Three ball joints link the mouse, the table and the base of a wire bonder. Each has a socket of two halves that close round the ball, and you are designing the half. One design should serve on both sides of all three balls.

The ball is phosphor bronze, 13 mm in diameter, and spherical to 5.4 mm either side of its centre. A 6 mm rod runs through it and tilts 32.5° any way. The closed socket is bonded with retaining compound into a bore of 16.03 mm, 5 mm deep, against a lip with a 14 mm opening. At the table's ball the bore is only 4.5 mm deep, and the socket may stand out by 0.5 mm.

In two of the joints a 3 mm screw stands out of the ball at its equator and reaches 10 mm from the centre, through a 6.6 mm slot in the housing. It must be free to tilt with the ball, but the socket has to stop it after turning about 9° either way.

Play at the table's ball reaches the work in full, so aim for 0.01 mm. Loads stay near 2 N. The joints are greased and work indoors. With six in a machine, we need 1,800 a year.

A one-piece ring that holds a ball past its equator can't be fitted over it, hence the two halves. Each is 16 mm across and 2.5 mm high, turned from 303 stainless bar. Hollow sphere and mating face are cut in one chucking, so the sphere's centre lies in the joint.

The sphere is 13.01 mm, and the halves are lapped to their ball. Bronze on stainless steel doesn't gall as two stainless faces might.

The mouth is 12.3 mm, small enough to hold the 13 mm ball. The spherical band then ends 19° from the equator. The ball's own surface runs to asin(5.4/6.5) = 56°, so the band stays covered up to 37° of tilt, and 32.5° is needed.

A 5.4 mm gap, milled through one side, lets the screw tilt and stops its turn at about 9°. It is symmetrical, so two equal halves line up when one is flipped. At the equator the wall is 1.5 mm.

CAD program (CadQuery, mm):

```python
"""Swivel seat."""

import cadquery as cq

SWIVEL_D = 16
SWIVEL_W = 5
SWIVEL_BALL = 13
SEAT_MOUTH = 12.3
SEAT_PLAY = 0.01
SEAT_GAP = 5.4

ball = cq.Workplane("XY").sphere((SWIVEL_BALL + SEAT_PLAY) / 2)
gap = (
    cq.Workplane("XY")
    .center(0, -SWIVEL_D / 2)
    .rect(SEAT_GAP, SWIVEL_D)
    .extrude(SWIVEL_W)
)

half = (
    cq.Workplane("XY")
    .circle(SWIVEL_D / 2)
    .circle(SEAT_MOUTH / 2)
    .extrude(SWIVEL_W / 2)
    .cut(ball)
    .cut(gap)
)

result = half
```
